Inner end rib for a detachable wing, two an aircraft, 30 a year. It is flat and closes the wing at the root. Datum: y aft from the control surfaces' hinge line, z up from the leading edge.

Outside of the wing, as y: upper / lower z: −320: 0 / 0; −287: 24.5 / −16.3; −239: 35.9 / −18.5; −159: 39.7 / −15.2; −80: 32.0 / −10.6. The skins are 1.1 mm thick. A rear web's front face is at y −19.

Passing through or fixed in it:
- joiner sleeve, 38 mm, at (−195, 11);
- spar end, 12 mm thick, at y −160, z 0 to 24; it stops 0.5 mm short of the rib's outer face;
- M8 locating pin at (−100, 11);
- cable plug, 12 mm, at (−134, 12.3);
- air-hose coupler, 6 mm, at (−284, 5).

In a 4 g pull-up the sleeve and the spar's end push against each other through the rib with 1,130 N.

This rib is a short link between sleeve and spar, so bearing pressure decides. The spar's end is 12 mm thick and fills 3.5 mm of the 4 mm rib; there it presses with 1,130 / (12 × 3.5) = 27 MPa, on every pull-up. Aluminium 7075-T6 takes that without wearing loose. The sleeve's larger bore sees 1,130 / (38 × 4) = 7 MPa.

A flat plate with many holes is a laser job. One cut gives the outline and every hole in true position to each other, which sets the wing's alignment on its joiner. Anodising follows.

The outline lies 1.25 mm inside the wing's surface: the skin plus a 0.15 mm bond line. The sleeve's hole is 38.2 mm, and the spar's window has 0.1 mm of play above and below, so glue fills the gaps and passes the load on as a thin film in compression, which a structural epoxy takes at 27 MPa. About 10 mm of metal remains between the two. The pin has an 8.2 mm hole.

Two more holes, 16 and 18 mm, lighten the plate ahead of the sleeve and behind the pin. The rib is flat and symmetric through its thickness, so one part turned over serves both wings.

The part in build123d (millimetres):

```python
"""Root rib, drawn flat: the solid's x is the brief's y and its y is the brief's z, from the same origin. Its thickness is centred on z = 0."""

import math
from collections import namedtuple
from build123d import *

GLUE = 0.15  # bond line
PLY = 6
Grommet = namedtuple("Grommet", "bore hole wall")
RIB_GROMMET = Grommet(10, 14, 4)
Panel = namedtuple("Panel", "rows span wall camber hinge_z nose chord edge tilt overhang web web_thick")
WING = Panel(rows=((0, -320, 57), (400, -306, 55), (800, -278, 51), (1200, -222, 42), (1500, -156, 31), (1700, -92, 22), (1790, -58, 16)),
             span=1702, wall=1.1, camber=0.032, hinge_z=4, nose=(11.5, 7), chord=7.2, edge=0.16, tilt=3.5, overhang=6, web=13, web_thick=PLY)
FOIL_DRAFT = 3
INNER_RIB = 4  # the two ribs that lead the spar's load into the joiner are of aluminium
WING_RIBS = [(0, INNER_RIB), (294, INNER_RIB), (1686, PLY)]  # x and thickness
SPAR_Y = (-160, -50)
SPAR_THICK = 12
SPAR_NECK = (-7, 28)
NECK_RELIEF = 4
SPAR_TENON, INNER_RIB_HOLES = (0, 24), [(16, -232, 8), (18, -50, 8)]  # z limits in the root rib; diameter, y and z of lightening holes
JOINER_AT = (-195, 11)
SLEEVE = (38, 1.8, 305)  # before honing
WING_PIN_AT = (-100, 11)
WING_PIN = (10, 16, 8)
WING_LEAD_Y, LEAD_HOLE = (-134, -34), 12  # at root and tip
HOSE_WAY = (36, 5)
HOSE_COUPLER = (6, 24)


def tan(degrees):
    return math.tan(math.radians(degrees))


def steps(first, last, count):
    return [first + (last - first) * k / count for k in range(count + 1)]


def window(xs, ys, radius=0):
    face = Face.make_rect(xs[1] - xs[0], ys[1] - ys[0], Plane((sum(xs) / 2, sum(ys) / 2, 0)))
    return face.fillet_2d(radius, face.vertices()) if radius else face


def disc(diameter, x=0, y=0):
    return Face(Wire.make_circle(diameter / 2, Plane((x, y, 0))))


def closed(*runs):
    """A closed wire: each run of three points or more is a spline, and straight lines join the runs."""
    edges = []
    for run, after in zip(runs, (*runs[1:], runs[0])):
        run = [Vector(p) for p in run]
        if len(run) > 1:
            edges.append(Edge.make_spline(run, parameters=list(range(len(run)))) if len(run) > 2 else Edge.make_line(*run))
        if (run[-1] - Vector(after[0])).length > 1e-6:
            edges.append(Edge.make_line(run[-1], after[0]))
    return Wire(edges)


def flat(*runs):
    face = Face(closed(*runs))
    return face if face.normal_at().Z > 0 else -face


def fair(rows, station, scale_of=float):
    """A row between the given ones, on curves that pass through them and never overshoot."""
    places, here = [scale_of(r[0]) for r in rows], scale_of(station)
    k = max(i for i in range(len(rows) - 1) if i == 0 or places[i] <= here)
    step = places[k + 1] - places[k]
    t, row = (here - places[k]) / step, []
    for column in list(zip(*rows))[1:]:
        rates = [(b - a) / (v - u) for a, b, u, v in zip(column, column[1:], places, places[1:])]
        slopes = [rates[0], *(2 * p * q / (p + q) if p * q > 0 else 0 for p, q in zip(rates, rates[1:])), rates[-1]]
        row.append((1 + 2 * t) * (1 - t) ** 2 * column[k] + t * t * (3 - 2 * t) * column[k + 1] + step * t * (1 - t) * ((1 - t) * slopes[k] - t * slopes[k + 1]))
    return row


def nose_radius(panel, x):
    return panel.nose[0] + (panel.nose[1] - panel.nose[0]) * x / panel.span


def foil_skin(panel, x, s, side):
    """(y, z) of the skin at the share s of the way from the leading edge to the hinge; side is 1 above, -1 below."""
    lead, thick = fair(panel.rows, x)
    radius = nose_radius(panel, x)
    share = lead / (lead - panel.chord * radius)
    naca = lambda u: 5 * thick * (0.2969 * u ** 0.5 - 0.126 * u - 0.3516 * u ** 2 + 0.2843 * u ** 3 - 0.1015 * u ** 4)  # NACA four-digit thickness
    z = panel.hinge_z * s - panel.camber * lead * 4 * s * (1 - s) + side * (naca(s * share) + (radius - naca(share)) * s ** 3)
    return Vector((1 - s) * (lead + abs(z) * tan(FOIL_DRAFT)), z)


def foil_run(panel, x, side, inset, end):
    """(y, z) from the leading edge to y = end."""
    lead = fair(panel.rows, x)[0]
    run = [Vector(lead + inset, 0)]
    for u in steps(0, 1, 12)[1:]:
        s = (1 - end / lead) * u * u
        along = (foil_skin(panel, x, s * 1.01, side) - foil_skin(panel, x, s * 0.99, side)).normalized()
        run.append(foil_skin(panel, x, s, side) + Vector(along.Y, -along.X) * (side * inset))
    return [*run[:-1], Vector(end, run[-1].Y)]


def foil_z(panel, x, y, side, inset=0):
    return foil_run(panel, x, side, inset, y)[-1].Y


def spar_y(x):
    return SPAR_Y[0] + (SPAR_Y[1] - SPAR_Y[0]) * x / WING.span


def wing_lead(x):
    """(y, z) of the way for the leads, behind the spar."""
    y = WING_LEAD_Y[0] + (WING_LEAD_Y[1] - WING_LEAD_Y[0]) * x / WING.span
    return y, (foil_z(WING, x, y, 1) + foil_z(WING, x, y, -1)) / 2


def pitot_hose(x):
    """(y, z) of the hose's way, ahead of the spar."""
    return fair(WING.rows, x)[0] + HOSE_WAY[0], HOSE_WAY[1]


def plate(outline, thick, cuts=(), both=False):
    with BuildPart() as piece:
        with BuildSketch():
            add(outline)
            for cut in cuts:
                add(cut, mode=Mode.SUBTRACT)
        extrude(amount=thick / 2 if both else thick, both=both)
    return piece.part


def rib_outline(panel, x):
    upper, lower = (foil_run(panel, x, side, panel.wall + GLUE, -panel.web - panel.web_thick - 0.1) for side in (1, -1))
    return flat(upper[::-1], lower)


number = 0

x, thick = WING_RIBS[number]
middle = x + thick / 2
spar = (spar_y(middle) - SPAR_THICK / 2 - 0.3, spar_y(middle) + SPAR_THICK / 2 + 0.3)
cuts = [disc((LEAD_HOLE + 0.1, RIB_GROMMET.hole, 7)[number], *wing_lead(x))]
if number < 2:
    cuts += [disc(SLEEVE[0] + 0.2, *JOINER_AT), disc(RIB_GROMMET.hole if number else HOSE_COUPLER[0] + 0.1, *pitot_hose(x)), *(disc(*hole) for hole in INNER_RIB_HOLES)]
if number == 0:
    cuts += [disc(WING_PIN[2] + 0.2, *WING_PIN_AT), window(spar, (SPAR_TENON[0] - 0.1, SPAR_TENON[1] + 0.1))]
if number == 1:
    low, high = SPAR_NECK[0] - 0.1, SPAR_NECK[1] + 0.1
    cuts += [window(spar, (low, high)), *(disc(NECK_RELIEF, y, z) for y in spar for z in (low + NECK_RELIEF / 2, high - NECK_RELIEF / 2))]

result = plate(rib_outline(WING, x + thick + 0.5), thick, cuts, both=True)
```
